- Rear half of the slim shaft that turns a welding robot's tool flange. It runs inside a tube of 15 mm bore.
- Datum: the gear end, forward positive.
- Gear: bore 10 mm, from −0.5 to 11 mm, with a 3 mm keyway. It must be held endways.
- Ball bearing 10 × 19 × 5 mm, from 11 to 16 mm.
- Two needle bearings run directly on the shaft, for Ø12 mm: 147 to 161 mm and 702 to 717 mm.
- The front half joins at 800 mm. It has a spigot Ø7.97 mm, 18 mm long, with a 3 mm cross hole at 791 mm.
- Peak 5.7 N m either way, up to 4,500 rpm.
- 300 a year.

Needle rollers running on the shaft need a hard, round surface, so I start from hardened and ground 12 mm rod and leave its length alone. Only the ends are worked. It clears the tube by 1.5 mm all round.

At the gear end, 16 mm is turned down to 10 mm. The step left at 16 mm stops the ball bearing, and the gear comes up behind it. A 10 mm long keyway takes the torque, and an M4 thread in the end takes the screw that holds the gear. Torsion in this journal is about 30 MPa at 5.7 N m, before the keyway's notch effect.

The front end has an 8 mm reamed socket, 20 mm deep, so the 18 mm spigot seats on its shoulder before it bottoms. The fit leaves 0.03 mm for retaining compound. A 3 mm hole through both takes a spring pin, which holds if the bond lets go.

The part in FreeCAD (millimetres):

```python
"""Rear inner shaft."""

import FreeCAD as App
import Part
from FreeCAD import Vector

PITCH = {4: 0.7}
TAP_DRILL = {4: 3.3}
BEARINGS = {"6800": (10, 19, 5)}
KEYS = {10: (3, 3, 1.8)}  # DIN 6885 by shaft: width, height, depth in the shaft

J5_GEAR_X = 148
J6_GEAR_X = 132
JOURNAL_D = 10
INNER_D = 12
FLOAT = 1.5  # both shafts are located at the wrist; their other bearings slide so far either way, as the forearm warms and as the lengths add up
OUTER_START = J5_GEAR_X - 3 - FLOAT
INNER_START = J6_GEAR_X + 0.5
INNER_JOINT = 800
INNER_SPIGOT = (8, 18)
SMALL_KEY = 10
INNER_BEARING = BEARINGS["6800"][2]
INNER_KEY = 6
PIN, PIN_Z = (3, 10), INNER_JOINT - INNER_SPIGOT[1] / 2  # the spigot slides in with retaining compound, and a spring pin draws the two holes into line; it bears 25 N m, and the motor gives 5.7


def turn(profile):
    """Revolves (diameter, z) corners about the z axis."""
    points = [Vector(d / 2, 0, z) for d, z in profile]
    section = Part.Face(Part.makePolygon(points + points[:1]))
    return section.revolve(Vector(0, 0, 0), Vector(0, 0, 1), 360)


def tapped_hole(size, depth):
    """A tapped hole that goes up from z = 0."""
    core = TAP_DRILL[size]
    drilled = depth + 3 * PITCH[size]
    return turn([(0, 0), (size, 0), (size, depth), (core, depth), (core, drilled), (0, drilled + 0.3 * core)])


def reamed_hole(d, depth, top, beyond=1):  # beyond: how far the drill goes past the reamer
    """A reamed hole that goes down from z = top."""
    drill = d - 0.2
    end = top - depth - beyond
    return turn([(0, top), (d, top), (d, top - depth), (drill, top - depth), (drill, end), (0, end - 0.3 * drill)])


def shaft_key(d, z, length):
    """A round-ended key on +x of a shaft."""
    width, height, depth = KEYS[d]
    x = d / 2 - depth
    r = width / 2
    low, high = z - length / 2 + r, z + length / 2 - r
    outline = Part.Wire([
        Part.LineSegment(Vector(x, r, low), Vector(x, r, high)).toShape(),
        Part.Arc(Vector(x, r, high), Vector(x, 0, high + r), Vector(x, -r, high)).toShape(),
        Part.LineSegment(Vector(x, -r, high), Vector(x, -r, low)).toShape(),
        Part.Arc(Vector(x, -r, low), Vector(x, 0, low - r), Vector(x, r, low)).toShape(),
    ])
    return Part.Face(outline).extrude(Vector(height, 0, 0))


INNER_SHOULDER = OUTER_START + INNER_BEARING - INNER_START
# (diameter, z), with chamfers of 0.5 at the rear end and 0.3 on the thicker part
REAR_ROD = [
    (0, 0),
    (JOURNAL_D - 2 * 0.5, 0),
    (JOURNAL_D, 0.5),
    (JOURNAL_D, INNER_SHOULDER),
    (INNER_D - 2 * 0.3, INNER_SHOULDER),
    (INNER_D, INNER_SHOULDER + 0.3),
    (INNER_D, INNER_JOINT - 0.3),
    (INNER_D - 2 * 0.3, INNER_JOINT),
    (0, INNER_JOINT),
]
ROD_SOCKET = reamed_hole(INNER_SPIGOT[0], INNER_SPIGOT[1] + 2, INNER_JOINT)
PIN_HOLE = Part.makeCylinder(PIN[0] / 2, INNER_D + 2, Vector(-INNER_D / 2 - 1, 0, PIN_Z), Vector(1, 0, 0))
INNER_THREAD = tapped_hole(4, 12)

shaft = turn(REAR_ROD)
for tool in (INNER_THREAD, ROD_SOCKET, PIN_HOLE, shaft_key(JOURNAL_D, INNER_KEY, SMALL_KEY)):
    shaft = shaft.cut(tool)

result = shaft
Part.show(result)
```
